A motion platform has a low car-like skirt, and this piece is its front corner on the left side. We make 40 a year. Datum is the machine's centre on the floor: x forward, y left, z up.

The skirt's outer faces lie at x = 1,000 and y = 950. The side panel ends at x = 457 and the front panel at y = 365; both are 210 mm high. Behind each of these seams stands a strap with M4 threads 10 mm past the panel's end, at z = 97 and 175.

Toward the corner the top edge rises to 285 mm: along the side between x = 512 and 587, along the front between y = 420 and 495. Bent cap strips are welded inside that edge, and brackets to the frame at x = 700 and y = 480.

The frame rail's face is at y = 945.5, with an M4 thread at x = 975, z = 22. The floor is uneven by a few millimetres. The corner bears knocks only. Frame and skirt are weldments, so expect scatter.

One sheet with one upright bend makes the whole corner, so there is no welded edge to grind where everyone looks. It is 1.5 mm DC01, laser-cut and folded, which needs no tool of its own at 40 a year.

The sheet starts 0.5 mm past each neighbouring panel and ends 3 mm above the floor. Its top edge follows the cap strips, with the inner corner eased to 3 mm. The strip's upper face bends there at 1.5 mm, so the two lie within 0.2 mm of each other in that corner, close enough for welding.

At the seams the screws pass through level slots, 7.5 x 5 mm, so each panel can shift 1.75 mm each way against the corner to even out the gap. The low hole near the bend is a round 7.5 mm one, which gives its M4 screw 1.75 mm each way. A 5 mm hole would give only 0.5 mm, too little for the scatter of two weldments. A 12 mm washer under the screw's head covers the hole wherever the screw lands. The sheet's back at y = 948.5 leaves 3 mm to the rail, which a packer fills behind the screw. The packer's designer is asked for a 7.5 mm hole too, as the packer's present 5 mm one would hold the screw to 0.5 mm.

The part in CadQuery (millimetres):

```python
"""Far corner."""

import cadquery as cq

SHEET, BEND_R = 1.5, 1.5
BODY_L, BODY_W, HEM_Z = 2000, 1900, 3
WAIST_Z = 210
FRONT_Z = 285
SIDE_SEAM_X, FRONT_SEAM_Y, SEAM_GAP = 457, 365, 0.5
WAIST_X = 512
FRONT_SHOULDER_X = 587
FRONT_WAIST_Y, FRONT_SHOULDER_Y = 420, 495
SEAM_SCREW_IN, SEAM_SCREW_Z, SEAM_HOLE, SEAM_SLOT = 10, (97, 175), 5, 7.5
CORNER_SCREW_X, CORNER_SCREW_Z, CORNER_HOLE = 975, 22, 7.5  # the hole takes up the scatter of both weldments, under a 12 mm washer

HALF_L, HALF_W, SEAM_X, SEAM_Y = BODY_L / 2, BODY_W / 2, SIDE_SEAM_X + SEAM_GAP, FRONT_SEAM_Y + SEAM_GAP
FRONT_EDGE = [(SEAM_X, WAIST_Z), (WAIST_X, WAIST_Z), (FRONT_SHOULDER_X, FRONT_Z)]
NOSE_EDGE = [(SEAM_Y, WAIST_Z), (FRONT_WAIST_Y, WAIST_Z), (FRONT_SHOULDER_Y, FRONT_Z)]

side = cq.Workplane("XZ", origin=(0, HALF_W, 0))
nose = cq.Workplane("YZ", origin=(HALF_L, 0, 0))

# bent sheet
outer_r = BEND_R + SHEET
part = (
    cq.Workplane("XY", origin=(0, 0, HEM_Z))
    .moveTo(SEAM_X, HALF_W)
    .lineTo(HALF_L - outer_r, HALF_W)
    .tangentArcPoint((HALF_L, HALF_W - outer_r), relative=False)
    .lineTo(HALF_L, SEAM_Y)
    .lineTo(HALF_L - SHEET, SEAM_Y)
    .lineTo(HALF_L - SHEET, HALF_W - outer_r)
    .tangentArcPoint((HALF_L - outer_r, HALF_W - SHEET), relative=False)
    .lineTo(SEAM_X, HALF_W - SHEET)
    .close()
    .extrude(FRONT_Z - HEM_Z)
)

# waist cutouts, the inner corner rounded to the outer radius of the strip's bends
side_cutout = (
    side.polyline([*FRONT_EDGE, (SEAM_X, FRONT_Z)])
    .close()
    .extrude(SHEET, both=True)
    .edges("|Y").edges("<Z").edges(">X")
    .fillet(outer_r)
)
nose_cutout = (
    nose.polyline([*NOSE_EDGE, (SEAM_Y, FRONT_Z)])
    .close()
    .extrude(SHEET, both=True)
    .edges("|X").edges("<Z").edges(">Y")
    .fillet(outer_r)
)
part = part.cut(side_cutout).cut(nose_cutout)

# screw holes
part = (
    part.copyWorkplane(cq.Workplane("XZ", origin=(0, HALF_W, 0)))
    .pushPoints([(SIDE_SEAM_X + SEAM_SCREW_IN, z) for z in SEAM_SCREW_Z])
    .slot2D(SEAM_SLOT, SEAM_HOLE)
    .pushPoints([(CORNER_SCREW_X, CORNER_SCREW_Z)])
    .circle(CORNER_HOLE / 2)
    .cutBlind(SHEET)
)
part = (
    part.copyWorkplane(cq.Workplane("YZ", origin=(HALF_L, 0, 0)))
    .pushPoints([(FRONT_SEAM_Y + SEAM_SCREW_IN, z) for z in SEAM_SCREW_Z])
    .slot2D(SEAM_SLOT, SEAM_HOLE)
    .cutBlind(-SHEET)
)

result = part
```
